A spraying drone stands on four tubular legs. Each is held under a level beam by a socket.

- The beam's underside is 25 mm wide, with two M4 threads 40 mm apart along its middle.
- The leg is a 20 mm tube. Its axis meets the underside midway between the threads and leans outward by 12.5°, square to the beam.
- Measured down this axis, the leg's top end is at 6 mm. A 4.1 mm hole for an M4 bolt crosses it at 30 mm, in the plane of the lean.
- A hard landing pushes up with 245 N and bends the leg by 4 N m at the socket.
- Legs are replaced with hand tools.
- Moulds and dies open straight, without slides.
- It gets wet with pesticide and is hosed daily.
- 2,000 a year.

The lean makes this awkward to mill and easy to cast. I die-cast it in A380 along the leg's axis, with the parting on the slanted face that meets the beam, so no slide is needed. Powder coat protects it from the spray.

The barrel is 26 mm across and reaches 46 mm down the leg's axis, which leaves about 3 mm of wall and 16 mm beyond the cross bolt. Its bore is cast tapered, then drilled to 20.1 mm for a close fit, with a small lead at the mouth. The leg's end stands on the cone that the drill leaves, so the landing load doesn't pass through the bolt.

A 6 mm flange, parallel to the beam, tapers out to the two M4 screws. At 4 N m, prying over the beam's edge 12.5 mm away, the screws share about 320 N. The screw holes and the cross-bolt hole are drilled afterwards.

CAD program (CadQuery, mm):

```python
"""Leg socket."""

import math
import cadquery as cq

M4_CLEAR = 4.5
BOLT_HOLE = 4.1
DRAFT = 1
LEG_D = 20
LEG_LEAN = 12.5
SOCKET_D, SOCKET_L, SOCKET_SEAT, SOCKET_FLANGE, SOCKET_SCREW_Y, SOCKET_BOLT = 26, 46, 6, 6, 20, 30
SOCKET_BORE, SOCKET_LEAD, SOCKET_END = LEG_D + 0.1, 0.6, SOCKET_SCREW_Y + 5.1  # the flange ends in a flat for the gate


def tan(degrees):
    return math.tan(math.radians(degrees))


def polar(r, degrees):
    return r * math.cos(math.radians(degrees)), r * math.sin(math.radians(degrees))


def lozenge(plane, middle_r, end_r, reach):
    """A large circle and two small ones at +-reach on x, joined by their tangents."""
    lean = math.degrees(math.acos((middle_r - end_r) / reach))
    (x0, y0), (x1, y1) = polar(middle_r, lean), polar(end_r, lean)
    return (
        cq.Workplane(plane)
        .moveTo(reach + x1, -y1)
        .threePointArc((reach + end_r, 0), (reach + x1, y1))
        .lineTo(x0, y0)
        .threePointArc((0, middle_r), (-x0, y0))
        .lineTo(-reach - x1, y1)
        .threePointArc((-reach - end_r, 0), (-reach - x1, -y1))
        .lineTo(-x0, -y0)
        .threePointArc((0, -middle_r), (x0, -y0))
        .close()
    )


def turned(profile):
    """A solid of revolution from (radius, z) corners."""
    return cq.Workplane("XZ").polyline(profile).close().revolve(360, (0, 0), (0, 1))


BEAM_FACE = cq.Plane((0, 0, 0), (0, 1, 0), (tan(LEG_LEAN), 0, 1))  # the beam's underside, seen from a socket whose z runs up the leg


def leg_socket_skin():
    top = cq.Plane((0, 0, 8), (0, 1, 0), (0, 0, 1))
    low, high = SOCKET_END - 20 * tan(DRAFT), SOCKET_END + 20 * tan(DRAFT)
    between_ends = (
        cq.Workplane("YZ")
        .polyline([(-low, -20), (low, -20), (high, 20), (-high, 20)])
        .close()
        .extrude(50, both=True)
    )
    below_flange = cq.Workplane(BEAM_FACE).workplane(offset=-SOCKET_FLANGE).rect(100, 100).extrude(-40)
    beam = cq.Workplane(BEAM_FACE).rect(100, 100).extrude(40)
    tube = turned([(0, -SOCKET_L), (SOCKET_D / 2, -SOCKET_L), (SOCKET_D / 2 + 0.5, 8), (0, 8)])
    return (
        lozenge(top, SOCKET_D / 2 + 1.8, 5.6, SOCKET_SCREW_Y)
        .extrude(-20, taper=DRAFT)
        .cut(below_flange)
        .intersect(between_ends)
        .union(tube)
        .cut(beam)
    )


def leg_socket_casting():
    r = LEG_D / 2
    return leg_socket_skin().cut(
        turned([(0, 8), (r - 2.1, 8), (r - 1.6, -SOCKET_SEAT), (r - 1.4, -SOCKET_SEAT - 5), (r - 0.5, -SOCKET_L), (0, -SOCKET_L)])
    )


bore = turned([
    (0, -SOCKET_L),
    (SOCKET_BORE / 2 + SOCKET_LEAD, -SOCKET_L),
    (SOCKET_BORE / 2, -SOCKET_L + SOCKET_LEAD),
    (SOCKET_BORE / 2, -SOCKET_SEAT),
    (0, -SOCKET_SEAT + 0.3 * SOCKET_BORE),  # the leg stands on the cone that the drill leaves
])
screws = (
    cq.Workplane(BEAM_FACE)
    .pushPoints([(s * SOCKET_SCREW_Y, 0) for s in (1, -1)])
    .circle(M4_CLEAR / 2)
    .extrude(-SOCKET_FLANGE - 1)
)
bolt = cq.Workplane("YZ").center(0, -SOCKET_BOLT).circle(BOLT_HOLE / 2).extrude(SOCKET_D, both=True)

result = leg_socket_casting().cut(bore).cut(screws).cut(bolt)
```
